Two joints of a robot arm each need a fixed abutment that catches the moving link at both ends of its travel.

- It stands on a flat machined aluminium face. The moving link passes 11 mm above that face.
- Lugs on the link arrive from either side. At contact their flanks stand 34° (elbow) or 38 to 39° (shoulder) off the abutment's centre line, which points away from the joint.
- Between lug and abutment sits a polyurethane buffer, 14 × 10 mm in section, 20 mm long at the shoulder and 12 at the elbow. It is glued on and renewed after a hard hit.
- Peak force 9.2 kN along the buffer, from either side.
- The position must return exactly after removal.
- 600 a year, one design for both joints.

Only 11 mm of height is free, and 9.2 kN has to go sideways into aluminium. I cut the block from 10 mm S235 plate by laser, which leaves 1 mm under the moving link, and finish the holes on the mill.

The two ends are slanted by 30° and are 16 mm long, for the 14 mm buffers. That is 4 to 9° short of the lugs' flanks, a difference the polyurethane takes up. Both ends are alike, so one block serves both joints.

A screw alone would slip, so two 8 mm dowels take the force and fix the place. Even if one took it all, its shear would be 9,200 / 50 = 184 MPa, which a hardened pin bears. Their holes are reamed to 8.03 mm, so the block lifts off and goes back where it was.

One M5 screw holds it down. Its head lies in a counterbore 5.5 mm deep, below the surface.

The model, in OpenSCAD:

```openscad
// Stop block.

$fn = 96;

DOWEL_SLIP = 0.03;
STOP_BLOCK = [18, 24, 10];
STOP_END = 16;
STOP_SLANT = 30;
STOP_DOWEL = 8;
STOP_DOWEL_AT = [[11.5, -10.5], [11.5, 10.5]];
STOP_SCREW_AT = [6.5, 0];
STOP_SCREW_SUNK = [9.5, 5.5];  // a counterbore's diameter and depth
STOP_SCREW_CLEAR = 5.5;
eps = 0.5;

// x points away from the joint, and the buffers sit on the slanted ends.
module stop_outline() {
    deep = STOP_BLOCK[0];
    half = STOP_BLOCK[1] / 2;
    x = STOP_END * cos(STOP_SLANT);
    y = half + STOP_END * sin(STOP_SLANT);
    polygon([
        [0, half], [x, y], [deep, y - deep + x],
        [deep, -(y - deep + x)], [x, -y], [0, -half]
    ]);
}

module screw_hole() {
    translate([0, 0, -eps])
        cylinder(d = STOP_SCREW_CLEAR, h = STOP_BLOCK[2] + 2 * eps);
    translate([0, 0, STOP_BLOCK[2] - STOP_SCREW_SUNK[1]])
        cylinder(d = STOP_SCREW_SUNK[0], h = STOP_SCREW_SUNK[1] + eps);
}

module dowel_hole() {
    translate([0, 0, -eps])
        cylinder(d = STOP_DOWEL + DOWEL_SLIP, h = STOP_BLOCK[2] + 2 * eps);
}

module stop_block() {
    difference() {
        linear_extrude(STOP_BLOCK[2]) stop_outline();
        translate(STOP_SCREW_AT) screw_hole();
        for (at = STOP_DOWEL_AT) translate(at) dowel_hole();
    }
}

stop_block();
```
